A plug-in module's metal shell has to earth itself to the cage it slides into, on all four sides, and this part makes the contact. The cage is 14.0 x 8.95 mm inside. The shell has a seat 13.35 x 8.4 with 0.6 corner radii, from 5.4 to 10.1 mm behind its front shoulder, and a slot 1.1 wide through the middle of its floor there, which is 1.25 thick; the slot's lower edges are chamfered 0.375 at 45°. Ahead of the seat, pockets up to 0.42 deep above and below and 0.23 at the sides reach to 0.6 from the shoulder. A window in each side, from 3.55 to 10.15 behind the shoulder and from 2.9 to 6.0 above the seat's underside, interrupts the seat; plastic closes it about 1 mm further in. Behind the seat, above and below, a recess 12.1 wide and 0.25 deeper runs to 10.9.

A latch post 2.65 wide stands under the shell between 2.5 and 5.1 and must stay clear. Over the seat the part may be 13.8 wide and 8.7 high. It has to survive repeated insertion, rear end first, at 0 to 70 °C; 100,000 a year.

Contact on four sides with a varying gap calls for springs, so this is one strip of stainless 301, 0.15 thick. A progressive die cuts and humps the fingers, and a multi-slide wraps the band. Bends have a 0.6 inside radius, four thicknesses.

On its seat the band measures 13.65 x 8.7, the full height allowed. Its two ends hook up into the floor slot and hold it closed.

Three fingers a side, four on top and two underneath point forward; the lower two leave the post free between them. The side crests stand 14.55 apart, so the cage presses each in by 0.28 and the fingers swing into the pockets; the middle one's root lies over the window, where nothing backs it. Above and below they must move about 0.48, and so are rooted 1 mm further back for length. The rear edge turns down 0.2 above and below, so that it does not catch the cage's mouth. Finger force and stress want testing on first parts.

CAD program (FreeCAD, mm):

```python
"""EMI collar. The fingers stand free, as they do outside the cage."""

import math

import FreeCAD as App
import Part
from FreeCAD import Vector

HEIGHT = 8.55
WIDTH = 13.65
COLLAR_T, BAND_H = 0.15, 8.7  # flush at the sides, and no higher than SFF-8432 lets the shell be
COLLAR_R = 0.6  # round bends
SEAT_Y, SEAT_Z = WIDTH / 2 - COLLAR_T, BAND_H / 2 - COLLAR_T  # the shell under the band, from its middle
BAND_X, KNEE_X, CREST_X, TIP_X = (5.5, 10), 2.5, 1.7, 0.85
FINGER_W, FINGER_PITCH, HUMP = 2, 2.85, 0.75
SLIM_W = 1.75  # the outer side fingers keep off the band's bends
SIDE_HUMP, HOOK_Y, HOOK_H = 0.53, 0.55, 1.1  # 14.55 over the side fingers to SFF-8432
ROOT_X, FLAT_W, LOW_FINGER = 6.5, 12, (4.2, 3)  # the fingers above and below are longer
EDGE_L, EDGE_DROP, EDGE_GAP = 0.7, 0.2, 2.6  # the band's rear edge turns down to pass the cage's mouth
TOP_FINGERS = [(n * FINGER_PITCH, SLIM_W) for n in (-1.5, -0.5, 0.5, 1.5)]  # place and width
LOW_FINGERS = [(side * LOW_FINGER[0], LOW_FINGER[1]) for side in (-1, 1)]
SIDE_FINGERS = [(0, FINGER_W)] + [(side * (FINGER_PITCH - (FINGER_W - SLIM_W) / 2), SLIM_W) for side in (-1, 1)]
TOP, UNDERSIDE, *FLANKS = [App.Placement(Vector(0, 0, HEIGHT / 2), App.Rotation(Vector(1, 0, 0), angle))
                           * App.Placement(Vector(0, 0, seat), App.Rotation())
                           for angle, seat in ((0, SEAT_Z), (180, SEAT_Z), (90, SEAT_Y), (-90, SEAT_Y))]  # z points out of the seat


def strip(points, radius, thickness, width):
    """Bent strip about a middle line, extruded along the vector width."""

    def left(direction):
        return width.cross(direction).normalize() * (thickness / 2)

    edges = []
    start = points[0] + left(points[1] - points[0])
    for run in (points, points[::-1]):  # out along one side and back along the other
        for before, corner, after in zip(run, run[1:], run[2:]):
            d_in, d_out = (corner - before).normalize(), (after - corner).normalize()
            angle = d_in.getAngle(d_out)
            setback = (radius + thickness / 2) * math.tan(angle / 2)
            bend = corner - d_in * setback + left(d_in)
            end = corner + d_out * setback + left(d_out)
            bulge = (end - bend).Length / 2 * math.tan(angle / 4)
            middle = (bend + end) * 0.5 + (d_in - d_out).normalize() * bulge
            edges += [Part.LineSegment(start, bend).toShape(), Part.Arc(bend, middle, end).toShape()]
            start = end
        for end in (run[-1] + left(d_out), run[-1] - left(d_out)):
            edges.append(Part.LineSegment(start, end).toShape())
            start = end
    return Part.Face(Part.Wire(edges)).extrude(width)


def mirrored(half):
    """A line or outline from its half, about the first axis."""
    return [*half, *[(u, -v) for u, v in reversed(half)]]


def band_line():
    """Middle line of the collar's band in y and z, from hook to hook."""
    y, hook, rise = SEAT_Y + COLLAR_T / 2, HOOK_Y - COLLAR_T / 2, SEAT_Z + COLLAR_T / 2
    half = [(HOOK_H, hook), (HEIGHT / 2 - rise, hook), (HEIGHT / 2 - rise, y), (HEIGHT / 2 + rise, y)]
    return [(y, z) for z, y in mirrored(half)]


def finger_line(root, hump):
    """Middle line of a finger in x and the height over the seat."""
    return [(x, z + COLLAR_T / 2) for x, z in ((root, 0), (KNEE_X, 0), (CREST_X, hump), (TIP_X, 0.4 * hump))]


def edge_line():
    """Middle line of the band's turned-down rear edge."""
    return [(BAND_X[1] + x, z + COLLAR_T / 2) for x, z in ((0, 0), (0.15, 0), (EDGE_L, -EDGE_DROP))]


low_edges = [(side * (FLAT_W + EDGE_GAP) / 4, (FLAT_W - EDGE_GAP) / 2) for side in (1, -1)]
tabs = [(TOP, TOP_FINGERS, finger_line(ROOT_X, HUMP)), (UNDERSIDE, LOW_FINGERS, finger_line(ROOT_X, HUMP)),
        *[(flank, SIDE_FINGERS, finger_line(BAND_X[0], SIDE_HUMP)) for flank in FLANKS],
        (TOP, [(0, FLAT_W)], edge_line()), (UNDERSIDE, low_edges, edge_line())]

collar = strip([Vector(BAND_X[0], y, z) for y, z in band_line()], COLLAR_R, COLLAR_T,
               Vector(BAND_X[1] - BAND_X[0], 0, 0))

for face in (TOP, UNDERSIDE):
    opening = Part.makeBox(ROOT_X - BAND_X[0], FLAT_W, HOOK_H + 2, Vector(BAND_X[0], -FLAT_W / 2, -HOOK_H - 1))
    opening.Placement = face
    collar = collar.cut(opening)

strips = []
for face, row, line in tabs:
    for y, width in row:
        tab = strip([Vector(x, y + width / 2, z) for x, z in line], COLLAR_R, COLLAR_T, Vector(0, -width, 0))
        tab.Placement = face
        strips.append(tab)

result = collar.multiFuse(strips).removeSplitter()
Part.show(result)
```
